A welded floor frame carries a robot arm and a heavy turntable on a steel deck. Cross members tie its two long rails together and hold up the deck between them.

- The rails' facing walls are 480 mm apart and 120 mm high, including the rails' rounded edges of 10 mm radius at top and bottom. The member is welded between them, square to both.
- Its top is level with the rails and carries the deck; its underside may not hang below theirs.
- Worst loads, each taken by one member alone: 9 kN at mid-length, or an overturning moment of 3.1 kN m at mid-length, in the plane of the member's length and height.
- Both ends are closed by the welds, and the frame is painted afterwards.
- Indoor use on a factory floor.
- 800 a year.

The member is a short beam that needs height and two square ends, so it is sawn from standard box tube in S235, which welds readily. Tube of 80 × 120 × 5 mm, set upright, fills the rails' height and gives the deck a flat seat 80 mm wide, less the rounded corners.

Its section modulus is about 60,000 mm³. The central moment puts half its value, 1.55 kN m, on each side: about 26 MPa. The 9 kN load gives 9 × 0.48 / 4 = 1.08 kN m, which is less. Strength is ample, and the depth serves stiffness.

The length is 480 mm, cut square, with no end preparation. At top and bottom the rails' rounded edges curve away from the member's end, which leaves a groove 1.3 mm wide at the inside of its wall and 10 mm at the outside. The weld fills this groove, and on top it is ground flush for the deck. Since the welds would seal the tube, a 6 mm hole in the middle of the underside lets the hot air out. Underneath, it stays out of sight and doesn't collect dirt.

The model, in build123d:

```python
"""Cross member."""

import math
from collections import namedtuple
from build123d import *

Z = Vector(0, 0, 1)
HOME = Location()


def up(z):
    return Pos(0, 0, z)


def down(z):
    """At height z, looking the other way."""
    return Pos(0, 0, z) * Rot(180, 0, 0)


def box(x0, x1, y0, y1, r=0):
    return [(x0, y0, r), (x1, y0, r), (x1, y1, r), (x0, y1, r)]


Bore = namedtuple("Bore", "at d height fit island", defaults=(False, 0))  # round cut upward from its floor; a fit has a lead-in; an island stays as a spigot
Flat = namedtuple("Flat", "at length width height radius", defaults=(10,))  # faced pad or pocket, upward from its floor
Slot = namedtuple("Slot", "at r sweep width height")  # round-ended arc about the z of at and even about its x, upward from its floor
Oblong = namedtuple("Oblong", "at length width height")  # round-ended slot along the x of at, upward from its floor; its flanks fit a pin, and have a lead-in
Drill = namedtuple("Drill", "at points d depth kind thread fine", defaults=("plain", 0, 0))  # kind: plain, flat (counterbore), ream, seat (flat and reamed), sink (a countersink of 90 degrees) or tap; fine: a fine pitch
PITCH = {3: 0.5, 4: 0.7, 5: 0.8, 6: 1, 8: 1.25, 10: 1.5, 12: 1.75, 16: 2, 20: 2.5}  # ISO 261 coarse
LEAD_IN = 0.6
DECK_WIDTH = 600
TUBE_W, TUBE_H, TUBE_WALL, TUBE_R = 80, 120, 5, 10
SKID_WIDTH = DECK_WIDTH + 40
TUBE_VENT = [Drill(down(-TUBE_H / 2), [(0, 0)], 6, TUBE_WALL + 1)]


def outline(points, at=HOME):
    """A closed sketch through (x, y) or (x, y, corner radius)."""
    spots, stops = [Vector(p[0], p[1]) for p in points], []
    for k, p in enumerate(points):
        here, radius = spots[k], p[2] if len(p) > 2 else 0
        back, on = (spots[k - 1] - here).normalized(), (spots[(k + 1) % len(spots)] - here).normalized()
        half = math.radians(back.get_angle(on)) / 2
        if radius:
            run = radius / math.tan(half)
            stops.append((here + back * run, here + (back + on).normalized() * (radius / math.sin(half) - radius), here + on * run))
        else:
            stops.append((here,))
    edges = []
    for stop, following in zip(stops, stops[1:] + stops[:1]):
        if len(stop) == 3:
            edges.append(Edge.make_three_point_arc(*stop))
        edges.append(Edge.make_line(stop[-1], following[0]))
    return Face(Wire(edges)).moved(at)


def kidney(r, sweep, width):
    """A round-ended arc of a ring, even about x."""
    def spot(side, out, on=0):
        return (Rot(0, 0, side * sweep / 2) * Pos(r + out * width / 2, side * on * width / 2)).position

    return Face(Wire([Edge.make_three_point_arc(*spots) for side in (1, -1)
                      for spots in ((spot(-side, side), spot(0, side), spot(side, side)), (spot(side, side), spot(side, 0, 1), spot(side, -side)))]))


def oblong(length, width):
    """A round-ended slot along x."""
    run, r = (length - width) / 2, width / 2
    return Face(Wire([edge for side in (1, -1) for edge in (Edge.make_three_point_arc((side * run, -side * r), (side * length / 2, 0), (side * run, side * r)),
                                                            Edge.make_line((side * run, side * r), (-side * run, side * r)))]))


def pad(points, z0, z1, at=HOME, mode=Mode.ADD):
    """Extrudes an outline from z0 to z1."""
    return extrude(outline(points, at * up(z0)), z1 - z0, dir=Plane(at).z_dir, mode=mode)


def revolved(profile, at):
    return Solid.revolve(outline(profile, Plane.XZ.location), 360, Axis.Z).moved(at)


def cutters(cut):
    """The room that a machined feature takes away."""
    if isinstance(cut, Flat):
        return [Solid.extrude(outline(box(-cut.length / 2, cut.length / 2, -cut.width / 2, cut.width / 2, cut.radius)), Z * cut.height).moved(cut.at)]
    if isinstance(cut, Slot):
        return [Solid.extrude(kidney(cut.r, cut.sweep, cut.width), Z * cut.height).moved(cut.at)]
    if isinstance(cut, Oblong):
        slot, mouth = oblong(cut.length, cut.width), oblong(cut.length + 2 * LEAD_IN, cut.width + 2 * LEAD_IN)
        lead_in = Solid.extrude_taper(mouth, Z * LEAD_IN, 45).moved(down(cut.height))
        return [Solid.extrude(slot, Z * cut.height).fuse(lead_in).moved(cut.at)]
    r = cut.d / 2
    if isinstance(cut, Bore):
        top, inner = cut.height, cut.island / 2
        wall = [(r, top - LEAD_IN), (r + LEAD_IN, top)] if cut.fit and not inner else [(r, top)]
        core = [(inner - LEAD_IN, top), (inner, top - LEAD_IN)] if cut.fit and inner else [(inner, top)]
        return [revolved([(inner, 0), (r, 0), *wall, *core], cut.at)]
    if cut.kind == "tap":
        core = tap_drill(cut) / 2
        wall = [(r, -cut.thread), (core, -cut.thread), (core, -cut.depth), (0, -cut.depth - 0.6 * core)]
    elif cut.kind == "sink":
        wall = [(0, -cut.depth)]
    elif cut.kind == "seat":  # the reamer stops short of the floor
        wall = [(r, 0.5 - cut.depth), (r - 0.125, 0.5 - cut.depth), (r - 0.125, -cut.depth), (0, -cut.depth)]
    else:
        wall = [(r, -cut.depth), (0, -cut.depth - (0 if cut.kind == "flat" else 0.6 * r))]
    return [revolved([(0, 0), (r, 0), *wall], cut.at * Pos(x, y, 0)) for x, y in cut.points]


def pitch(cut):
    return cut.fine or PITCH[cut.d]


def tap_drill(cut):
    return cut.d - pitch(cut)


def machine(cuts):
    """Takes faces, bores and holes out of the piece in hand."""
    for cut in cuts:
        add(cutters(cut), mode=Mode.SUBTRACT, clean=False)


length = SKID_WIDTH - 2 * TUBE_W
mitred = False

with BuildPart() as tube:
    with BuildSketch(Plane.YZ):
        RectangleRounded(TUBE_W, TUBE_H, TUBE_R)
        RectangleRounded(TUBE_W - 2 * TUBE_WALL, TUBE_H - 2 * TUBE_WALL, TUBE_R - TUBE_WALL, mode=Mode.SUBTRACT)
    extrude(amount=length / 2, both=True)
    if mitred:
        pad([(-length / 2 - 1, -TUBE_W / 2 - 1), (length / 2 + 1, -TUBE_W / 2 - 1), (length / 2 - TUBE_W - 1, TUBE_W / 2 + 1), (TUBE_W + 1 - length / 2, TUBE_W / 2 + 1)], -TUBE_H, TUBE_H, mode=Mode.INTERSECT)
    machine(TUBE_VENT)

result = tube.part
```
